This part carries everything in a 930 g indoor model race car with 65 mm wheels and a 182 mm wheelbase; 1,000 are needed a year. With x forward and y sideways from under the rear axle, M3 screws enter from below at (-11, ±32.5), (13, ±32.5), (56, ±24), (77, ±27.5), (77, ±38.5), (134, 0), (156, 0), (190, ±19.5), (190, ±33.5) and (203, ±8), and 2.95 mm pegs, 2.4 mm long, drop in at (-11, ±25.5), (13, ±25.5), (56, ±17), (145, ±8.5), (190, ±26.5), (190, ±40.5) and (193, ±8). Its top is 15 mm above the floor, with 10 mm kept free below and a 12 degree ramp to enter; gears turn beyond y = ±50 and tyres beyond y = ±57 at the rear axle, the front tyres, 26 mm wide with inner faces at y = ±57, swing about (190, ±51), 31 degrees with their fronts outward and 25 inward, and the front edge must meet a barrier before those tyres, at about 190 N.

A flat part with 32 holes and a free outline suits routing from sheet, with no tool to pay for. I choose phenolic laminate: light, stiff and insulating. It is cut underside up, so one set-up also makes the countersinks.

At 3 mm thick, a countersink 1.7 mm deep leaves 1.3 mm of straight hole, and the 2.4 mm pegs stay inside. The peg holes are 3.1 mm.

The outline follows the wheels. It is 78 mm wide between the gears, up to about 138 mm at the waist, and 46 mm at the neck, where the front tyres swing in. The nose widens to 89 mm, which leaves about 5 mm to a turned tyre. It ends at x = 226, ahead of the tyres, which reach 214.5 straight and about 225 at full lock, and still clears 16 degrees. A 190 N hit puts 190 / (46 × 3) = 1.4 MPa of thrust on the neck. It also bends it: the car stops at 190 / 0.93 = 204 m/s², and the servo, the front wheels and their mounts, about 0.2 kg, sit some 28 mm above the plate, which adds 0.2 × 204 × 28 / (46 × 3² / 6) = 17 MPa. The total of 18 MPa is well under the 100 MPa or so that phenolic laminate bears in bending.

Two pairs of 2.6 mm slots, at x = 99 and 133, take straps. A third pair at x = 82.5 would take none: the boards' feet stand on the plate up to x = 82.5, from y = ±24.5 to ±41.5, and would leave only 1.3 mm of its width open over most of its length. So I leave it out. The section through the pair at x = 99 keeps 72 mm of width, and sees at most 3.9 MPa with the car's whole weight at mid-wheelbase.

The model, in FreeCAD:

```python
"""Chassis plate. x and y are the car's; z = 0 is the plate's underside, 12 mm above the floor."""

import math

import FreeCAD as App
import Part
from FreeCAD import Vector

WHEELBASE = 182
SIDES = (-1, 1)  # right, left
M3_CLEAR = 3.4
PEG_HOLE_D = 3.1
PLATE_T = 3
PLATE_EDGE = [(-22, 39, 6), (28, 39, 8), (41, 69.5, 15), (137, 63.5, 20), (147, 45, 10), (152, 30, 12), (172, 20.5, 5),  # x, y, corner radius
              (176, 44.5, 6), (226, 44.5, 14)]  # the nose is as wide as the tyres' lock allows, and clears a ramp of 16 degrees
STRAP_SLOTS, STRAP_SLOT_W = [(99, 24, 54), (133, 10, 43)], 2.6  # x, from y, to y; clear of the boards' feet
COUNTERSINK_D = 6.72  # ISO 10642 M3
BRACKET_SCREWS, BRACKET_PEGS = ([(x, y) for x in (-11, 13)] for y in (32.5, 25.5))
TRAIL, KINGPIN_Y = 8, 51
KINGPIN_X = WHEELBASE + TRAIL
SUPPORT_SCREWS = (-31.5, -17.5)
SUPPORT_PEGS = (-24.5, -10.5)
SERVO_X = 188
FRAME_SCREWS, FRAME_PEGS = ([(x, 8 * s) for s in SIDES] for x in (15, 5))
BATTERY_X = 56
CRADLE_SCREW_Y = 24
CRADLE_PEG_Y = 17
BOARD_HOLES = [(x, y) for y in (-26, 26) for x in (-33, 33)]
DRIVER_X = 82.5
FOOT_SCREW_X = -5.5
FOOT_SCREW_Y = 5.5
FOOT_Y = BOARD_HOLES[1][0]
MAST_X = 145
MAST_SOCKET_SCREW = 11
MAST_SOCKET_PEG = 8.5
PLATE_SCREWS = [(x, s * y) for s in SIDES for x, y in BRACKET_SCREWS] + [(KINGPIN_X, s * (KINGPIN_Y + y)) for s in SIDES for y in SUPPORT_SCREWS] \
    + [(SERVO_X + x, y) for x, y in FRAME_SCREWS] + [(MAST_X + s * MAST_SOCKET_SCREW, 0) for s in SIDES] + [(BATTERY_X, s * CRADLE_SCREW_Y) for s in SIDES]
PLATE_PEGS = [(x, s * y) for s in SIDES for x, y in BRACKET_PEGS] + [(KINGPIN_X, s * (KINGPIN_Y + y)) for s in SIDES for y in SUPPORT_PEGS] \
    + [(SERVO_X + x, y) for x, y in FRAME_PEGS] + [(MAST_X, s * MAST_SOCKET_PEG) for s in SIDES] + [(BATTERY_X, s * CRADLE_PEG_Y) for s in SIDES]
FOOT_SCREWS = [(DRIVER_X + FOOT_SCREW_X, s * FOOT_Y + k * FOOT_SCREW_Y) for s in SIDES for k in SIDES]


def outline(corners):
    """A polygon of (u, v, corner radius)."""
    points = [Vector(u, v, 0) for u, v, _ in corners]
    arcs = []
    for i, (_, _, radius) in enumerate(corners):
        corner = points[i]
        back = (points[i - 1] - corner).normalize()
        ahead = (points[(i + 1) % len(points)] - corner).normalize()
        half = back.getAngle(ahead) / 2
        inward = (back + ahead).normalize()
        reach = radius / math.tan(half)
        arcs.append((corner + back * reach,
                     corner + inward * (radius / math.sin(half) - radius),
                     corner + ahead * reach))
    edges = []
    for i, (start, middle, end) in enumerate(arcs):
        edges.append(Part.Arc(start, middle, end).toShape())
        edges.append(Part.LineSegment(end, arcs[(i + 1) % len(arcs)][0]).toShape())
    return Part.Face(Part.Wire(edges))


def plate_outline():
    return outline([(x, -y, r) for x, y, r in PLATE_EDGE] + PLATE_EDGE[::-1])


def strap_slot(x, y, length):
    r = STRAP_SLOT_W / 2
    h = length / 2 - r
    a, b = Vector(x + r, y - h, 0), Vector(x + r, y + h, 0)
    c, d = Vector(x - r, y + h, 0), Vector(x - r, y - h, 0)
    wire = Part.Wire([
        Part.LineSegment(a, b).toShape(),
        Part.Arc(b, Vector(x, y + h + r, 0), c).toShape(),
        Part.LineSegment(c, d).toShape(),
        Part.Arc(d, Vector(x, y - h - r, 0), a).toShape(),
    ])
    return Part.Face(wire).extrude(Vector(0, 0, PLATE_T))


def screw_hole(x, y):
    """A clearance hole, countersunk at 90 degrees from the underside."""
    depth = (COUNTERSINK_D - M3_CLEAR) / 2
    sink = Part.makeCone(COUNTERSINK_D / 2, M3_CLEAR / 2, depth, Vector(x, y, 0))
    return sink.fuse(Part.makeCylinder(M3_CLEAR / 2, PLATE_T - depth, Vector(x, y, depth)))


plate = plate_outline().extrude(Vector(0, 0, PLATE_T))
slots = [strap_slot(x, s * (y0 + y1) / 2, y1 - y0) for x, y0, y1 in STRAP_SLOTS for s in SIDES]
screws = [screw_hole(x, y) for x, y in PLATE_SCREWS + FOOT_SCREWS]
pegs = [Part.makeCylinder(PEG_HOLE_D / 2, PLATE_T, Vector(x, y, 0)) for x, y in PLATE_PEGS]

result = plate.cut(slots + screws + pegs)
Part.show(result)
```
